Dust and fingers must stay away from a brake at the lower end of a motor. This cover does that, and lets two leads out. Depths are from the brake plate's friction face, away from the motor.

- Brake plate: Ø81.6, reaching 8 mm the other way. Two M3 threads in its rim, opposite each other, lie 3.3 mm on that side.
- Brake: Ø76, 32 mm deep; its screw heads end at 37 mm.
- Leads leave sideways at 16.4 mm through a grommet for a Ø8 hole, 50° clockwise from one of the M3 threads, seen from the motor.
- The brake gives off 15 W.
- No load but handling; indoors.
- 400 a year.

A round can with one closed end suits spinning: it needs a simple former, where deep drawing would need a press tool that 400 a year can't repay. Aluminium 5052 spins well and passes on the brake's heat.

The can is Ø85 x 50 in 1.5 mm sheet. Inside it measures Ø82, so it slides over the plate with about 0.2 mm a side and leaves 3 mm round the brake. It overlaps the plate's rim by 7 mm, and its floor clears the screw heads by 4.6 mm.

The bottom corner has a 4.6 mm outside radius, which the sheet can follow on the former. Two Ø3.4 holes and the Ø8 grommet hole are drilled in a jig, then the can is painted.

The part in FreeCAD (millimetres):

```python
"""Brake cover. z = 0 is the outside of its floor and +z points to the motor; the brake plate's friction face lies at z = 43."""

import math

import FreeCAD as App
import Part
from FreeCAD import Vector

CLEARANCE = {3: 3.4, 4: 4.5, 5: 5.5}
BRAKE_LEAD_Z = 26.6
CAN_D, CAN_H, CAN_T, CAN_CORNER, GROMMET_HOLE = 85, 50, 1.52, 4.6, 8
CAN_SCREW_Z = 46.3
CAN_SCREW_ANGLES = (50, 230)


def polar(r, angle):
    return r * math.cos(math.radians(angle)), r * math.sin(math.radians(angle))


def rounded_cylinder(r, z, corner):
    """A cylinder from z up to the can's rim, with its bottom edge rounded."""
    body = Part.makeCylinder(r, CAN_H - z, Vector(0, 0, z))
    bottom = [e for e in body.Edges if abs(e.CenterOfMass.z - z) < 0.01]
    return body.makeFillet(corner, bottom)


CAN_HOLES = [(0, BRAKE_LEAD_Z, GROMMET_HOLE), *[(a, CAN_SCREW_Z, CLEARANCE[3]) for a in CAN_SCREW_ANGLES]]

cover = rounded_cylinder(CAN_D / 2, 0, CAN_CORNER)  # a corner that can be spun
cover = cover.cut(rounded_cylinder(CAN_D / 2 - CAN_T, CAN_T, CAN_CORNER - CAN_T))
for angle, z, d in CAN_HOLES:
    cover = cover.cut(Part.makeCylinder(d / 2, CAN_D, Vector(0, 0, z), Vector(*polar(1, angle), 0)))

result = cover
Part.show(result)
```
